In a right-angle gearbox, this shaft takes torque from a bevel gear and drives three planet gears in a 5:1 stage with a fixed 72-tooth ring. All positions run from the shaft's tail end: a 6000 bearing (10 mm bore) from 0 to 8 mm; the bevel gear, 12 mm bore with a 4 mm keyway, from 46.8 to 57 mm; a 6204 bearing (20 mm bore) from 58.5 to 72.5 mm; and the planets, module 0.7 with 27 teeth, from 85.9 to 98.9 mm, their centres 15.75 mm off the axis. Just before the planets it passes a plate with a 16 mm hole. At 31 mm, the end of another shaft comes within 13 mm of the axis. The load is 6 Nm, reversing, at up to 6,000 rpm in grease. 2,000 a year are required.

A 5:1 ratio against 72 ring teeth needs 18 sun teeth. That makes the gear only 14 mm over its tips, so it is cut on the shaft itself; a separate gear would have little rim left round a bore.

- Each planet mesh carries 6 / 3 / 0.0063 = 317 N. Contact stress is about 850 MPa, which calls for a hard case, hence 16MnCr5.
- The case is only 0.15 mm deep. The teeth are about 0.5 mm wide at the tip, and a deeper case would leave them no tough core.
- The 10.6 mm neck lies just under the 10.85 mm tooth root, so the hob runs out freely. It sees 16T/πd³ = 26 MPa.
- A 25 mm collar, 1.5 mm wide, parts bevel gear and main bearing.
- The gear seat is 12.015 mm for a light shrink fit, with a key seat.

The shaft is turned and hobbed, hardened, then ground between centres on its seats.

CAD program (CadQuery, mm):

```python
"""Sun shaft."""

import math
import cadquery as cq

JOURNAL = 0.01
EDGE, LEAD = 0.3, 0.5  # broken edge, lead-in
BEARING = {6000: (10, 26, 8), 6004: (20, 42, 12), 6005: (25, 47, 12), 6202: (15, 35, 11), 6204: (20, 47, 14), 6804: (20, 32, 7)}
SHIM_T = 0.3
KEY_W = 4
KEY_L = 10
KEY_SEAT = 2.5
CENTRE_D = 4  # 60 degree centre holes
BEVEL_BACK = 26
BEVEL_BORE = 12
BEVEL_GRIP = 0.015
BEVEL_KEY_Z = BEVEL_BACK - KEY_L / 2 - 0.1
SUN_BEARING_S = 27.5
TAIL_BEARING_S = -31
OUT_CLIP_S = SUN_BEARING_S + BEARING[6204][2] + SHIM_T
NOSE_X = 13
MODULE = 0.7
SUN_Z = 18
BACKLASH = 0.015
PLANET_S = 54.9
PLANET_W = 13
SUN_L = PLANET_S + PLANET_W - TAIL_BEARING_S
SUN_TEETH_Z = SUN_L - PLANET_W - 0.5
SUN_ROWS = [(10 + JOURNAL, BEARING[6000][2], LEAD), (11.6, NOSE_X - TAIL_BEARING_S, 0), (BEVEL_BORE + BEVEL_GRIP, BEVEL_BACK - TAIL_BEARING_S, EDGE), (25, SUN_BEARING_S - TAIL_BEARING_S, EDGE),
            (20 + JOURNAL, OUT_CLIP_S - SHIM_T - TAIL_BEARING_S, LEAD), (10.6, SUN_TEETH_Z, 0),
            (MODULE * (SUN_Z + 2), SUN_TEETH_Z + 1, 0), (MODULE * (SUN_Z + 2), SUN_L, EDGE)]


def polar(r, angle):
    return r * math.cos(math.radians(angle)), r * math.sin(math.radians(angle))


def contour(rows):
    """The (r, z) corners of a stepped outside from z = 0, with its outer corners chamfered; a low step is all chamfer."""
    points = []
    for k, (d, z1, c) in enumerate(rows):
        r, z0 = d / 2, rows[k - 1][1] if k else 0
        steps = [(d - rows[j][0]) / 2 if 0 <= j < len(rows) else d for j in (k - 1, k + 1)]
        first, last = [0 if not c or step <= 0 else c if step > c + 0.25 else step for step in steps]
        points += [(r - first, z0), (r, z0 + first), (r, z1 - last), (r - last, z1)]
    return [p for p, before in zip(points, [None, *points]) if not before or math.dist(p, before) > 1e-6]


def turned(rows, centre_d):
    """A shaft about z with a 60 degree centre hole in each end."""
    length, depth = rows[-1][1], centre_d / 2 / math.tan(math.radians(30))
    centres = [(centre_d / 2, length), (0, length - depth), (0, depth), (centre_d / 2, 0)]
    return cq.Workplane("XZ").polyline(contour(rows) + centres).close().revolve(360, (0, 0, 0), (0, 1, 0))


def keyseat(shaft_d, z):
    """The cutter for a DIN 6885 A seat on the +x side of a shaft, from its floor outwards."""
    return (
        cq.Workplane("YZ")
        .workplane(offset=shaft_d / 2 - KEY_SEAT)
        .center(0, z)
        .slot2D(KEY_L, KEY_W, 90)
        .extrude(KEY_W)
    )


def flank(module, teeth, thinning, radii):
    """(r, half the tooth's angle) along a 20 degree involute, which runs radially under its base circle."""
    pitch_r, pressure = module * teeth / 2, math.radians(20)
    base = pitch_r * math.cos(pressure)
    half = (math.pi * module / 2 - thinning) / (2 * pitch_r) + math.tan(pressure) - pressure
    return [(r, math.degrees(half - math.tan(a := math.acos(min(base / r, 1))) + a)) for r in radii]


def toothed(module, teeth, thinning, root_d, tip_d):
    """The outline of a spur gear with a tooth on +x and its root circle under the base circle."""
    root, tip = root_d / 2, tip_d / 2
    foot = module * teeth / 2 * math.cos(math.radians(20))
    (_, low), (middle, mid), (_, high) = flank(module, teeth, thinning, (foot, (foot + tip) / 2, tip))
    step = 360 / teeth
    gear = cq.Workplane("XY").moveTo(*polar(root, -low))
    for k in range(teeth):
        a = k * step
        gear = (
            gear.lineTo(*polar(foot, a - low))
            .threePointArc(polar(middle, a - mid), polar(tip, a - high))
            .threePointArc(polar(tip, a), polar(tip, a + high))
            .threePointArc(polar(middle, a + mid), polar(foot, a + low))
            .lineTo(*polar(root, a + low))
            .threePointArc(polar(root, a + step / 2), polar(root, a + step - low))
        )
    outline = gear.close().val()
    return outline.fillet2D(0.3 * module, [v for v in outline.Vertices() if v.Center().Length < root + 0.01])


def tooth_gaps(module, teeth, thinning, tip_d, z, length):
    """What the hob takes from a blank, from height z up."""
    gear = toothed(module, teeth, thinning, module * (teeth - 2.5), tip_d + 0.1)
    return (
        cq.Workplane("XY")
        .circle(tip_d / 2 + 1)
        .newObject([gear])
        .toPending()
        .extrude(length)
        .translate((0, 0, z))
    )


result = (
    turned(SUN_ROWS, CENTRE_D)
    .cut(tooth_gaps(MODULE, SUN_Z, BACKLASH, SUN_ROWS[-1][0], SUN_TEETH_Z, SUN_L - SUN_TEETH_Z))
    .cut(keyseat(BEVEL_BORE, BEVEL_KEY_Z - TAIL_BEARING_S))
)
```
